- Head of a robot's wrist fork, holding the roll joint. Datum: pitch pivot at the origin, z along the fork, y across it.
- Fork links against y ±28.6: keys 10 x 20 x 4.4 at z 69.6; M3 screws at (x, z) = (±9, 65) and (0, 55.5).
- Two bearings 25 x 32 x 4 on the z axis, outermost faces at z 85.5 and 99.5.
- Roll wheel on that axis: Ø38.7, z 76 to 85, fitted from below.
- Pinion Ø6.9 at x 21.75, up to z 86.3.
- Servo tray, 29 wide in y, against z 90.5 from below: pilots Ø6.8 x 1.6 with M3 threads at (28.6, ±10.25).
- The next wrist block, 50 x 50, turns above z 101.
- Bending at the bearings 4.6 N m; roll torque 6.1 N m.
- 50 a year.

Bearings, wheel and servo all have to sit between two ears that the fork links grip. One PLA print does it, with the flange on the bed and the ears up.

The flange is 9 mm thick and ends at z 99.5, 1.5 below the turning block. A boss under it reaches z 85.5, which sets the bearing centres 10 mm apart. The bending then puts 4.6 / 0.010 = 460 N on each, or 460 / (32 x 4) = 3.6 MPa in its seat. The roll torque adds the pinion's push on the wheel, 6.1 / (0.019 x cos 20°) = 342 N, 7 mm below the lower bearing's centre. That is up to 342 x 17 / 10 = 581 N more on this bearing: 1041 N in all, or 8.1 MPa in its seat, where PLA bears some 50. Both seats are milled to Ø31.94, and a lip between them keeps the outer rings apart.

The ears are 11.6 thick and stand 34 apart. Their inner faces are bored to Ø39.6, so the wheel can pass up between them. A notch in the boss clears the pinion.

Each ear has a pocket 10.2 x 20.2 for the link's key and three inserts. The tray's pilots enter Ø6.82 holes, which fix the gears' centre distance. A print can't hold their 0.02 of play, so these holes are milled in one set-up with the lower seat, and the pilots are milled to Ø6.8.

The part in CadQuery (millimetres):

```python
"""Roll housing."""

import cadquery as cq

PLAY = 0.2  # on the key pockets' width and length, and on the depth of key pockets and pilot holes
PRESS = 0.06  # on the diameter, at the seats and journals of printed pieces, which are milled to size; shoulders keep each bearing in
SLIP = 0.02
LEAD = 0.4  # lead-in of seats, pockets and spigots
LEDGE = 0.3  # what prints over air
M3_HOLE = 3.4
M3_HEAD = 6.2
PILOT_D, PILOT_H = 6.8, 1.6  # round an insert, where a joint takes shear
INSERT_D = 4
INSERT_HOLE = 7.5
ROLL_BEARING = (25, 32, 4)  # 6705
ROLL_SEAT = ROLL_BEARING[1] - PRESS
EAR_R = 25
MODULE = 0.5
SHIFT = 0.35
PINION_TEETH = 11
ROLL_TEETH = 76
OVAL_SCREWS = [(-9, 65), (9, 65), (0, 55.5)]
KEY_W, KEY_L, KEY_H, KEY_Z = 10, 20, 4.4, 69.6
HEAD_IN, HEAD_OUT, HEAD_EAR_Z, TAB_X = 17, 28.6, 75, 34
ROLL_TOP, ROLL_PLATE, ROLL_FLARE_Z, ROLL_TAB_W, TAB_HOLE_X = 99.5, 9, 82, 25, 28.6
ROLL_SPAN, ROLL_BOSS, ROLL_ROOM = 10, 38.6, 39.6  # between the two bearings, round them, and round the wheel
ROLL_LIP = 30.2
ROLL_X = MODULE * (PINION_TEETH + ROLL_TEETH) / 2
ROLL_FOOT = ROLL_TOP - ROLL_SPAN - ROLL_BEARING[2]
TRAY_SCREWS = [(TAB_HOLE_X, side * 10.25) for side in (-1, 1)]


def tip_diameter(teeth, shift):
    return MODULE * (teeth + 2 + 2 * shift)


def fork_head(top, plate, half_width, tab_w):
    """Two ears and a top plate with a tab at each end; the oval links are keyed and screwed to the ears."""
    ear = (
        cq.Workplane("XZ", origin=(0, HEAD_OUT, 0))
        .moveTo(-EAR_R, top)
        .lineTo(-EAR_R, HEAD_EAR_Z)
        .threePointArc((0, HEAD_EAR_Z - EAR_R), (EAR_R, HEAD_EAR_Z))
        .lineTo(EAR_R, top)
        .close()
        .extrude(HEAD_OUT - HEAD_IN)
        .pushPoints([(0, KEY_Z)])
        .rect(KEY_W + PLAY, KEY_L + PLAY)
        .cutBlind(KEY_H + PLAY)
        .pushPoints([(0, KEY_Z)])
        .rect(KEY_W + PLAY + 4 * LEAD, KEY_L + PLAY + 4 * LEAD)
        .cutBlind(2 * LEAD, taper=45)
        .pushPoints(OVAL_SCREWS)
        .circle(INSERT_D / 2)
        .cutBlind(INSERT_HOLE)
    )
    half = [(-TAB_X, tab_w / 2), (-EAR_R, half_width), (EAR_R, half_width), (TAB_X, tab_w / 2)]
    top_plate = (
        cq.Workplane("XY", origin=(0, 0, top - plate))
        .polyline(half + [(x, -y) for x, y in half[::-1]])
        .close()
        .extrude(plate)
    )
    return top_plate.union(ear).union(ear.mirror("XZ"))


under = ROLL_TOP - ROLL_PLATE
housing = fork_head(ROLL_TOP, ROLL_PLATE, EAR_R, ROLL_TAB_W)

# the sides flare out from the square flange
flare = (
    cq.Workplane("YZ")
    .moveTo(EAR_R, ROLL_TOP + 1)
    .lineTo(EAR_R, ROLL_TOP)
    .tangentArcPoint((HEAD_OUT, ROLL_FLARE_Z), relative=False)
    .lineTo(HEAD_OUT, ROLL_TOP + 1)
    .close()
    .extrude(EAR_R, both=True)
)
housing = housing.cut(flare).cut(flare.mirror("XZ"))

# holds the bearings apart
boss = cq.Workplane("XY", origin=(0, 0, ROLL_FOOT)).circle(ROLL_BOSS / 2).extrude(under - ROLL_FOOT)
housing = housing.union(boss)

# the wheel's way up between the ears, then the two bearing seats with the lip between them
seat_r, lip_r = ROLL_SEAT / 2, ROLL_LIP / 2
ledge_r = seat_r - LEDGE
upper_seat_z = ROLL_TOP - ROLL_BEARING[2]
lower_seat_z = ROLL_FOOT + ROLL_BEARING[2]
bore = (
    cq.Workplane("XZ")
    .polyline(
        [
            (0, HEAD_EAR_Z - EAR_R),
            (ROLL_ROOM / 2, HEAD_EAR_Z - EAR_R),
            (ROLL_ROOM / 2, ROLL_FOOT),
            (seat_r + LEAD, ROLL_FOOT),
            (seat_r, ROLL_FOOT + LEAD),
            (seat_r, lower_seat_z),
            (lip_r, lower_seat_z),
            (lip_r, upper_seat_z - (ledge_r - lip_r)),
            (ledge_r, upper_seat_z),
            (seat_r, upper_seat_z),
            (seat_r, ROLL_TOP - LEAD),
            (seat_r + LEAD, ROLL_TOP),
            (0, ROLL_TOP),
        ]
    )
    .close()
    .revolve(360, (0, 0, 0), (0, 1, 0))
)
housing = housing.cut(bore)

# clears the pinion
pinion_room = (
    cq.Workplane("XY", origin=(ROLL_X, 0, ROLL_FOOT))
    .circle(tip_diameter(PINION_TEETH, SHIFT) / 2 + LEAD)
    .extrude(under - ROLL_FOOT)
)
housing = housing.cut(pinion_room)

housing = (
    housing.copyWorkplane(cq.Workplane("XY", origin=(0, 0, ROLL_TOP)))
    .pushPoints(TRAY_SCREWS)
    .cboreHole(M3_HOLE, M3_HEAD, ROLL_PLATE - 6, ROLL_PLATE)
    .pushPoints([(-x, y) for x, y in TRAY_SCREWS])
    .hole(M3_HOLE + 1, ROLL_PLATE)
)

pilot_r = (PILOT_D + SLIP) / 2
pilot = (
    cq.Workplane("XZ")
    .polyline(
        [
            (0, 0),
            (pilot_r + LEAD, 0),
            (pilot_r, LEAD),
            (pilot_r, PILOT_H + PLAY),
            (0, PILOT_H + PLAY),
        ]
    )
    .close()
    .revolve(360, (0, 0, 0), (0, 1, 0))
)
for x, y in TRAY_SCREWS:
    housing = housing.cut(pilot.translate((x, y, under)))

result = housing
```
